On top of a firefighting robot's mast, this part carries the nozzle turret, which weighs about 40 kg and pushes back with 320 N at 425 mm above it. Measured from the turret's upright axis, it rests on two mast posts 154 mm ahead and 288 mm to each side, and on a 60 mm wide strut 87 mm ahead on the centre line, all ending at one height. Above it, on a 2 mm spacer that lifts its turning inner ring off the plate, sits a 120 mm slewing bearing with crossed rollers, held by eight M5 screws on a 105 mm circle, the first 22.5° off the centre line, that reach 8 mm in; below hangs a 110 mm square gear motor on four M6 screws, 84 mm apart each way, and a 25 mm shaft passes through into it. It stands in heat and spray, and 20 are needed a year.

The shelf ties three mast members together and gives the bearing a stiff, flat seat. A single plate of 10 mm S355 does both; it is laser cut, tapped, welded to the mast, milled where the bearing sits and then painted, with its threads and the bearing's seat masked. As cut and welded it would not be flat enough for crossed rollers, since the strut's weld lies 7 mm from the bearing's edge and draws the plate. So the seat is milled after welding, flat within 0.05 mm and 130 mm across. It loses no more than 0.5 mm, drawn in full, which leaves 9.5 mm. Spacer, bearing and turret come down by as much, and the shaft reaches that much deeper into the gear motor, whose hollow shaft is open below.

The thickness follows from the threads: the M5 screws reach 8 mm in, and the plate takes them without nuts, which would foul the gear motor below. Strength is ample. Jet and weight bend it with about 160 N m at the bearing's front edge; even a strip no wider than the bearing would see only 160,000 / (120 × 9.5² / 6) = 89 MPa where the seat is milled.

At the front it is 624 mm wide, to span both posts. From there it tapers to 150 mm at the rear edge, 72 mm behind the axis, because nothing bears on the outer corners. The shaft's hole is 50 mm, so the shaft turns well clear of it.

The front edge lies 181 mm ahead of the axis. The posts lean and reach 185 mm ahead, so an edge at 177 mm would leave a 5 mm gap to each post's front wall and let spray into the tube. At 181 mm the gap is 1 mm, and the weld closes it.

The part in CadQuery (millimetres):

```python
"""Turret shelf, in its place on the robot: x runs to the rear and z up.

The turret's upright axis stands at x = -975, y = 0, and the shelf's underside lies at z = 2160.
"""

import cadquery as cq

BRACKET_Y = 260
BRACKET_T = 8
POST = (40, 60, 3)
SHELF_Z, SHELF_T = 2160, 10
SLEW_N = 8  # holes in each ring
SLEW_PCO = 105  # outer ring's holes' circle
SLEW_SEAT = (130, 0.5)  # milled flat within 0.05 after welding: diameter and greatest depth
PAN_X = -975
TURRET_SHAFT = 25
WORM_BOLTS = 84

POST_Y = BRACKET_Y + BRACKET_T + POST[0] / 2

front, rear, wide = -1156, PAN_X + 72, POST_Y + POST[0] / 2 + 4
half = [(front, wide), (front + 75, wide), (rear, 75)]

shelf = (
    cq.Workplane("XY", origin=(0, 0, SHELF_Z))
    .polyline(half + [(x, -y) for x, y in half[::-1]])
    .close()
    .extrude(SHELF_T)
)
shelf = shelf.edges("|Z and (not <X) and (not >X)").fillet(10)
shelf = shelf.edges("|Z and <X").fillet(5)
shelf = shelf.edges("|Z and >X").fillet(30)

shelf = (
    shelf.faces(">Z")
    .workplane(origin=(PAN_X, 0, SHELF_Z + SHELF_T))
    .tag("turret")
    .circle(SLEW_SEAT[0] / 2)
    .cutBlind(-SLEW_SEAT[1])
    .workplaneFromTagged("turret")
    .hole(TURRET_SHAFT + 25)
    .workplaneFromTagged("turret")
    .polarArray(SLEW_PCO / 2, 180 / SLEW_N, 360, SLEW_N)
    .hole(5)
    .workplaneFromTagged("turret")
    .rarray(WORM_BOLTS, WORM_BOLTS, 2, 2)
    .hole(6)
)

result = shelf
```
